A removable tray must return to the same place on its deck every time, lowered by hand. Two pins do this, 344 mm apart; we make 300 a year.

Each pin is fixed in a 3.98 mm hole through the deck plate, which is 6 mm thick. The plate's underside is the datum, and nothing may project below it. The tray lies on the plate's top. It has a 4.1 mm hole over one pin and a slot of the same width over the other, both 5.5 mm deep and blind.

The tray may arrive up to 1.5 mm off and must be drawn into place by its own weight. Sideways the deck's drive can put up to 45 N on a pin. The pin will be wetted now and then and is never oiled.

The pin is turned from 303 stainless and passivated, since it gets wet and the tray rubs on it.

It is 11 mm long: 6 mm in the plate and 5 mm above it, which leaves 0.5 mm to the bottom of the tray's hole, so the tray rests on the plate and not on the pins. The diameter is 4.01 mm, 0.03 mm more than the plate's hole, for a press fit. A 0.3 mm lead-in starts it straight.

Above the plate, 2 mm stays cylindrical and locates the tray with 0.09 mm of play. The top 3 mm tapers to 0.6 mm across. In a 4.1 mm hole that catches a tray up to 1.75 mm off.

If all 45 N acts 2 mm above the plate, the bending stress is 90 N mm / 6.3 mm³ = 14 MPa, which is low for this steel. Nose and seat are turned in one chucking, so they are concentric.

CAD program (build123d, mm):

```python
"""Locating pin. Pressed into the deck plate."""

from build123d import *

DOWEL_SEAT = {3: 2.98, 4: 3.98}
DECK_T = 6
TRAY_PIN_OUT = 5


def outline(points, radius):
    """A polygon with rounded corners; radius is one for all, or one for each."""
    radii = radius if isinstance(radius, (list, tuple)) else [radius] * len(points)
    with BuildSketch(mode=Mode.PRIVATE) as sketch:
        with BuildLine():
            Polyline(*points, close=True)
        make_face()
        for point, r in zip(points, radii):
            if r:
                fillet(sketch.vertices().sort_by_distance((*point, 0))[0], r)
    face = sketch.sketch.face()
    return face if face.normal_at().Z > 0 else -face


TRAY_PIN_L, TRAY_PIN_R, TRAY_PIN_NOSE = DECK_T + TRAY_PIN_OUT, DOWEL_SEAT[4] / 2 + 0.015, 3
TRAY_PIN_PROFILE = [(0, 0), (TRAY_PIN_R - 0.3, 0), (TRAY_PIN_R, 0.3), (TRAY_PIN_R, TRAY_PIN_L - TRAY_PIN_NOSE), (0.3, TRAY_PIN_L), (0, TRAY_PIN_L)]
profile = TRAY_PIN_PROFILE

with BuildPart() as part:
    with BuildSketch(Plane.XZ):
        add(outline(profile, 0))
    revolve(axis=Axis.Z)

result = part.part
```
